- Carries an emergency stop button on a hip belt, under the wearer's left hand.
- Belt padding: 120 mm high and 14 mm thick. It may be squeezed to 10 mm.
- A flat plate behind the belt, 140 x 44 mm, closes this part with four 3 mm screws. From the middle they are 65.5 mm up and down, and 14 mm to front and rear; they enter by 8 mm.
- Button: 16 mm thread, held by a nut behind a panel of 2 mm. With contacts and tags it reaches 34 mm behind the panel's front, and is 20 mm square there.
- One 4 mm lead comes from the rear, in a grommet for a 6 mm hole in a 1.5 mm wall.
- The button is slapped in a hurry, and must not slide along the belt.
- Two a year, indoors.

The housing straddles the belt and grips it. Its slot is 121 mm long and leaves 10 mm for 14 mm of padding, so the foam is squeezed by 4 mm and holds the housing in place. Beyond the slot, ends 9.5 mm thick take the screws in 10 mm deep pilot holes.

The panel stands 44 mm above the belt. The button reaches 34 mm back, which leaves 10 mm to the level of the housing's rims. The housing is open toward the belt, and between the rims the padding can swell back by its 4 mm, so 6 mm are sure for the wires. That is still enough for the cores of a 4 mm lead. From the panel, 44 mm square, the flanks slope out to the belt's full height, so a sleeve slides over them from above and below. The front and rear walls stand upright, and a sleeve can catch on their outer edges: round these by 1 mm with a file. A slap goes through the ends into the plate behind the belt, which spreads it over the hip; the padding doesn't soften it.

The side walls are 3 mm thick, thinned to 1.5 mm round the lead's hole so that the grommet fits.

Nothing gets warm here, so PLA will do. It prints on its panel, with the open side up and no support inside.

The part in CadQuery (millimetres):

```python
"""Stop housing. The origin is the middle of the squeezed padding; x points down, y to the rear and z out of the hip."""

import cadquery as cq

PILOT = 2.4
GROMMET_HOLE, GROMMET_D, GROMMET_T = 6, 9, 1.5
BELT_W = 120
BELT_T = 14
STOP_BOX = (BELT_W + 20, 44)
STOP_BOX_DEEP = 44
BELT_PINCH = 4
STOP_SCREWS = [(u * (BELT_W / 2 + 5.5), v * 14) for u in (-1, 1) for v in (-1, 1)]

BELT_GRIP = (BELT_T - BELT_PINCH) / 2
STOP_PANEL, STOP_WALL, STOP_LEAD_Z = 2, 3, 14
STOP_TOP = BELT_GRIP + STOP_BOX_DEEP

half, high = STOP_BOX[0] / 2, STOP_BOX[1]
right = [(BELT_W / 2 - 1, 0), (BELT_W / 2 - 1, 16), (high / 2 - STOP_WALL, STOP_TOP - 6), (high / 2 - STOP_WALL, STOP_TOP - STOP_PANEL)]
cavity = (
    cq.Workplane("XZ")
    .polyline(right + [(-u, z) for u, z in reversed(right)])
    .close()
    .extrude(high / 2 - STOP_WALL, both=True)
)

result = (
    cq.Workplane("XZ")
    .polyline([(-half, -BELT_GRIP), (half, -BELT_GRIP), (half, 10), (high / 2, STOP_TOP - 4), (high / 2, STOP_TOP), (-high / 2, STOP_TOP), (-high / 2, STOP_TOP - 4), (-half, 10)])
    .close()
    .extrude(high / 2, both=True)
    .cut(cq.Workplane("XY").box(BELT_W + 1, high, 2 * BELT_GRIP))
    .cut(cavity)
    .copyWorkplane(cq.Workplane("XY", origin=(0, 0, STOP_TOP)))
    .circle(16.2 / 2)
    .cutBlind(-STOP_PANEL)
    .copyWorkplane(cq.Workplane("ZX", origin=(0, high / 2, STOP_LEAD_Z)))
    .pushPoints([(0, 0)])
    .cboreHole(GROMMET_HOLE, GROMMET_D + 2, STOP_WALL - GROMMET_T, STOP_WALL)
    .copyWorkplane(cq.Workplane("XY", origin=(0, 0, -BELT_GRIP)))
    .pushPoints(STOP_SCREWS)
    .circle(PILOT / 2)
    .cutBlind(10)
)
```
